The last shaft of a gear train in a robot's wrist drives the reducer that tilts the hand. All distances run outward along its axis from the wrist's middle plane. An idler of 46 teeth, module 2, meshes with it 74 mm off the axis, between 63 and 77 mm. At the inner end a 17 × 35 × 10 ball bearing sits at 50 to 60 mm. At the outer end the reducer's input gear has a 20 mm socket from 80 to 117 mm with a 6 mm keyway; that gear runs in its own bearing, centred at 129 mm. Peak torque is 44 N m, in grease. There is no tooth grinding in the shop. Quantity: 200 a year.

Spur teeth give no end thrust, so one small ball bearing inside is enough and the reducer's own bearing carries the other end. At peak the teeth push with 44 / 0.028 / cos 20° = 1.7 kN. The inner bearing takes (129 − 70) / (129 − 55) of that, about 1.3 kN.

The centre distance gives 28 teeth. I cut them on the shaft, since only 3 mm separate them from the bearing on one side and from the socket on the other. A 22 mm shoulder locates the bearing, and a 26 mm collar stops 1 mm short of the reducer's gear.

The outer journal is 37 mm long and ends 1 mm before the socket's floor. It is 0.05 mm under 20 for retaining compound, while a 32 mm key carries the torque at 4.4 kN / (26 × 2.5) = 68 MPa.

Turned and hobbed from 16MnCr5, it is case-hardened and its seats are ground.

CAD program (build123d, mm):

```python
"""J5 input shaft."""

import math
from collections import namedtuple
from build123d import *

Seat = namedtuple("Seat", "on d depth lead inner", defaults=(0, 0))  # a round recess below a plane; at depth 0 a faced ring
Flat = namedtuple("Flat", "on length width")  # a milled face
Groove = namedtuple("Groove", "on bore d depth width")  # a circlip groove in a bore
Sector = namedtuple("Sector", "on inner half")  # a seat for screw heads on a flange, outside a radius and so many degrees to each side of x
Slot = namedtuple("Slot", "on length width depth")  # between two milled cheeks, below a plane
Oblong = namedtuple("Oblong", "on length width depth lead")  # a dowel's slot, along the plane's x
Ramp = namedtuple("Ramp", "on bore length angle")  # leads an O-ring into a bore, ISO 3601-2
Keyway = namedtuple("Keyway", "d z length width depth")  # in a shaft along z, on its +x side
Holes = namedtuple("Holes", "on points d depth thread pitch sink_d sink reamed through", defaults=(0, 0, 0, 0, False, False))
Round = namedtuple("Round", "start outside inside grooves edge bevels", defaults=((), (), 0.5, ()))  # steps are (diameter, up to z); grooves (floor diameter, from, to); bevels: the size of each welded edge, by its z
Teeth = namedtuple("Teeth", "module count start end")
STOCK = 3  # on every machined face of a casting
SNUG = 0.01  # a bearing's seat, k5, is this much over the bearing's bore
BOND = 0.05  # play that retaining compound fills
LEAST_BACKLASH, QUENCH_RUNOUT, QUENCH_GROWTH = 0.04, 0.02, 0.001  # of a mesh, in modules; of a gear and its seat, in modules; a share of the radius
SECTOR_CUTTER = (100, 10)  # diameter and width
DRILL_POINT = 118
UP = (0, 0, 1)
FRONT = (1, 0, 0)
LEFT = (0, 1, 0)


def facing(origin, normal):
    return Plane(origin, x_dir=LEFT if abs(normal[0]) > 0.9 else FRONT, z_dir=normal)


def polar(radius, angle):
    return radius * math.cos(math.radians(angle)), radius * math.sin(math.radians(angle))


def corners(x, y):
    return [(x, y), (-x, y), (-x, -y), (x, -y)]


def core_drill(holes):
    """The drill that goes before the tap or the reamer."""
    return holes.d - (0.2 if holes.d <= 13 else 0.5) if holes.reamed else round(holes.d - holes.pitch + 0.01, 1)


INPUT_BEARING = 50
TRAIN_TEETH = Teeth(2, 28, 63, 77)
J5_INPUT = Round(INPUT_BEARING, [(17 + SNUG, INPUT_BEARING + 10), (22, 63), (60, 77), (26, 79), (20 - BOND, 116)])
J5_KEYWAY = Keyway(20, 98, 32, 6, 3.5)


def outline(points, on=Plane.XY, radius=0):
    with BuildSketch(on) as sketch:
        with BuildLine():
            Polyline(points, close=True)
        make_face()
        if radius:
            fillet(sketch.vertices(), radius)
    return sketch.sketch


def spin(points, on=Plane.XY, mode=Mode.ADD, radius=0):
    """Revolves (radius, height) points about the plane's normal, with the corners rounded where they have room."""
    with BuildSketch(Plane(on.origin, x_dir=on.x_dir, z_dir=-on.y_dir)) as sketch:
        with BuildLine():
            Polyline(points, close=True)
        make_face()
        for before, point, after in zip(points[-1:] + points, points, points[1:] + points):
            if radius and point[0] > 0 and min(math.dist(before, point), math.dist(point, after)) > 2.2 * radius:
                fillet(sketch.vertices().sort_by_distance((*point, 0))[0], radius)
    revolve(sketch.sketch, Axis(on.origin, on.z_dir), mode=mode)


def disc(radius, low, high, on=Plane.XY, mode=Mode.ADD, edge=0):
    spin([(0, low), (radius, low), (radius, high), (0, high)], on, mode, edge)


def slab(length, width, low, high, on=Plane.XY, radius=0, mode=Mode.ADD):
    extrude(outline(corners(length / 2, width / 2), on.offset(low), radius), high - low, dir=on.z_dir, mode=mode)


def hole_section(holes):
    """Counterbore, thread at its major diameter, core hole and drill point."""
    core = core_drill(holes) / 2
    points = [(0, 1), (holes.sink_d / 2, 1), (holes.sink_d / 2, -holes.sink), (holes.d / 2, -holes.sink)] if holes.sink else [(0, 1), (holes.d / 2, 1)]
    if holes.through:
        return points + [(holes.d / 2, -holes.depth), (0, -holes.depth)]
    if holes.thread or holes.reamed:
        points += [(radius, -(holes.thread or holes.depth)) for radius in (holes.d / 2, core)]
    return points + [(core, -holes.depth)] * (not holes.reamed) + [(0, -holes.depth - core / math.tan(math.radians(DRILL_POINT / 2)))]


def seat_section(seat):
    r, above = seat.d / 2, 4 * STOCK if seat.depth == 0 else 0
    mouth = [(r + seat.lead, 0), (r, -seat.lead)] if seat.lead else [(r, above)]
    return [(seat.inner / 2, above), *mouth, (r, -seat.depth), (seat.inner / 2, -seat.depth)]


def sector_plan(sector):
    with BuildSketch(sector.on) as plan:
        SlotArc(Edge.make_circle(sector.inner + SECTOR_CUTTER[0] / 2, start_angle=-sector.half, end_angle=sector.half), SECTOR_CUTTER[0])
    return plan.sketch


def removed(cut):
    """The solids that a cut takes away."""
    with BuildPart() as room:
        if isinstance(cut, Seat):
            spin(seat_section(cut), cut.on)
        elif isinstance(cut, Flat):
            slab(cut.length, cut.width, 0, STOCK + 1, cut.on)
        elif isinstance(cut, Groove):
            disc(cut.d / 2, -cut.depth, cut.width - cut.depth, cut.on)
        elif isinstance(cut, Sector):
            extrude(sector_plan(cut), SECTOR_CUTTER[1], dir=cut.on.z_dir)
        elif isinstance(cut, Slot):
            slab(cut.length, cut.width, -cut.depth, 0, cut.on)
        elif isinstance(cut, Oblong):
            with BuildSketch(cut.on):
                SlotOverall(cut.length, cut.width)
            extrude(amount=-cut.depth)
            with BuildSketch(cut.on):
                SlotOverall(cut.length + 2 * cut.lead, cut.width + 2 * cut.lead)
            extrude(amount=-cut.lead, taper=45)
        elif isinstance(cut, Ramp):
            spin([(0, 0), (cut.bore / 2 + cut.length * math.tan(math.radians(cut.angle)), 0), (cut.bore / 2, -cut.length), (0, -cut.length)], cut.on)
        elif isinstance(cut, Keyway):
            with BuildSketch(Plane((cut.d / 2 - cut.depth, 0, cut.z), x_dir=UP, z_dir=FRONT)):
                SlotOverall(cut.length, cut.width)
            extrude(amount=cut.depth + 1)
        else:
            spin(hole_section(cut))
    return [cut.on.location * Pos(point) * room.solid() for point in cut.points] if isinstance(cut, Holes) else [room.solid()]


def machine(cuts):
    """Takes the listed faces, seats, grooves, keyways and holes out of the part being built."""
    for holes in (False, True):
        if rooms := [room for cut in cuts if isinstance(cut, Holes) == holes for room in removed(cut)]:
            add(rooms, mode=Mode.SUBTRACT)


def stepped(start, steps, edge, sign, bevels=()):
    """(radius, z) along the outside (sign 1) or the bore (sign -1) of a turned piece, with its open corners chamfered."""
    points, ends = [], [start] + [z for _, z in steps]
    for k, (d, z) in enumerate(steps):
        for neighbour, at, way in ((k - 1, ends[k], 1), (k + 1, z, -1)):
            rise = sign * (d - steps[neighbour][0]) / 2 if 0 <= neighbour < len(steps) else 2 * edge
            size = 0 if not d or rise <= 0.2 else bevels[at] if at in bevels else min(edge, rise / 2, (z - ends[k]) / 3)
            points += [(d / 2 - sign * size, at), (d / 2, at + way * size)][::way] if size else [(d / 2, at)]
    return points


def turn(piece):
    """Revolves a turned piece about z and sinks its grooves."""
    end = piece.outside[-1][1]
    spin(stepped(piece.start, piece.outside, piece.edge, 1, piece.bevels) + stepped(piece.start, piece.inside or [(0, end)], piece.edge, -1)[::-1])
    for floor, low, high in piece.grooves:
        mouth = groove_mouth(piece, floor, low, high)
        beyond = mouth / 2 + math.copysign(0.5, mouth - floor)
        spin([(floor / 2, low), (beyond, low), (beyond, high), (floor / 2, high)], mode=Mode.SUBTRACT)


def groove_mouth(piece, floor, low, high):
    """The diameter, outside or in the bore, that a groove is sunk from."""
    sides = [next(d for d, z in steps if z >= (low + high) / 2) for steps in (piece.outside, piece.inside) if steps]
    return min(sides, key=lambda d: abs(d - floor))


def flank(module, count, backlash):
    """(radius, half the tooth's angle) from root to tip of a 20 degree involute tooth."""
    pitch, pressure = module * count / 2, math.radians(20)
    base, root, tip = pitch * math.cos(pressure), pitch - 1.25 * module, pitch + module
    involute = lambda r: math.tan(a := math.acos(min(base / r, 1))) - a
    half = lambda r: math.degrees((math.pi * module / 2 - backlash) / (2 * pitch) + involute(pitch) - involute(r))
    low = max(base, root)
    return [(r, half(r)) for r in ([root] if root < base else []) + [low, (low + tip) / 2, tip]]


def root_diameter(teeth):
    return teeth.module * (teeth.count - 2.5)


def thinning(teeth):
    """What a spur gear's teeth are hobbed thin, 0.09 here: the quench takes up to 0.05 of it, and the rest is this gear's half of the mesh's least play."""
    swell = teeth.module * (QUENCH_GROWTH * teeth.count / 2 + QUENCH_RUNOUT)
    return round(LEAST_BACKLASH * teeth.module / 2 + 2 * math.tan(math.radians(20)) * swell, 2)


def toothed_ring(teeth):
    """The rim of a spur gear; a tooth lies on +x."""
    side, step, edges = flank(teeth.module, teeth.count, thinning(teeth)), 360 / teeth.count, []
    for k in range(teeth.count):
        rising, falling = ([polar(r, k * step + way * a) for r, a in side] for way in (-1, 1))
        edges += [Edge.make_three_point_arc(*points[-3:]) for points in (rising, falling)]
        edges += [Edge.make_line(*points[:2]) for points in (rising, falling) if len(points) > 3]
        edges += [Edge.make_line(rising[-1], falling[-1]), Edge.make_line(falling[0], polar(side[0][0], (k + 1) * step - side[0][1]))]
    return Pos(0, 0, teeth.start) * Face(Wire(edges), [Wire.make_circle(root_diameter(teeth) / 2 - 3)])


def broach(bore, key, low, high):
    slab(bore / 2 + key.hub, key.width, low, high, facing(((bore / 2 + key.hub) / 2, 0, 0), UP), mode=Mode.SUBTRACT)


piece = J5_INPUT
cuts = [J5_KEYWAY]
teeth = TRAIN_TEETH
key = None

with BuildPart() as part:
    turn(piece._replace(outside=[(min(d, root_diameter(teeth) - 1) if teeth and z == teeth.end else d, z) for d, z in piece.outside]))
    if key:
        broach(piece.inside[0][0], key, piece.start, piece.inside[0][1])
    machine(cuts)
    if teeth:
        extrude(toothed_ring(teeth), teeth.end - teeth.start, dir=UP)

result = part.part
```
